This bolt clamps the door of a porthole-style wall mirror and swings outward through about 110 degrees to free it, with its nut still on. All heights are from its pivot, an M4 screw fixed across a 13 mm gap between two lugs, whose floor is 9.5 mm below: the bolt passes an 8 mm slot in the door's fork, and an M6 × 1 nut, 7.5 mm long, bears on the fork at 8 mm, backs off about four turns, and has a closed loop whose underside is at 31.5 mm when tight. Finger tightening pulls with 420 N; the bolt has to stay in line with the slot, is handled and seen, and is used in dry rooms, at 3,000 a year.

An eye with a shank is costly to cut from bar, so the bolt is lost-wax cast in brass CC754S, then turned, threaded, tumbled and nickel plated.

The eye is 11 mm across and 5 mm thick. It is tapped M4 and swings on the pivot screw's own thread, which holds it in the middle of the gap without spacers. A 110 degree swing moves it sideways by only 0.7 × 110 / 360 = 0.2 mm.

The M6 thread starts 7 mm above the pivot, so the nut can seat at 8 mm. The bolt ends 30 mm above the pivot, which leaves 1.5 mm under the nut's loop. With the nut four turns back, its whole thread is still engaged.

The last 4 mm taper to a rounded tip that guides the nut on. At 420 N the thread's root carries 420 / 17.9 = 23 MPa.

CAD program (OpenSCAD, mm):

```openscad
// Swing bolt.

$fn = 96;

BOLT_D = 6;
BOLT_L = 30;
BOLT_TIP_L = 4;
BOLT_TIP_D = 3.5;
BOLT_TIP_R = 2;
EYE_D = 11;
EYE_W = 5;   // the eye is tapped and swings on its pivot screw's thread, which keeps it in line with the fork's slot
NECK_D = 4;
NECK_Z = 3;  // the shank tapers into the eye
SCREW_D = 4;

// Half section of the shank, with the tip's end edge rounded.
module section() {
    slope = atan((BOLT_D - BOLT_TIP_D) / 2 / BOLT_TIP_L);
    arc_x = BOLT_TIP_D / 2 - BOLT_TIP_R / tan((90 + slope) / 2);
    arc_y = BOLT_L - BOLT_TIP_R;
    steps = 24;

    polygon(concat(
        [
            [0, NECK_Z],
            [NECK_D / 2, NECK_Z],
            [BOLT_D / 2, EYE_D / 2],
            [BOLT_D / 2, BOLT_L - BOLT_TIP_L]
        ],
        [
            for (i = [0 : steps])
                let (a = slope + (90 - slope) * i / steps)
                [arc_x + BOLT_TIP_R * cos(a), arc_y + BOLT_TIP_R * sin(a)]
        ],
        [[0, BOLT_L]]
    ));
}

// Origin in the eye, shank along +Z.
module bolt_body() {
    rotate_extrude() section();
    rotate([90, 0, 0]) cylinder(d = EYE_D, h = EYE_W, center = true);
}

module screw_hole() {
    rotate([90, 0, 0]) cylinder(d = SCREW_D, h = EYE_D, center = true);  // M4
}

difference() {
    bolt_body();
    screw_hole();
}
```
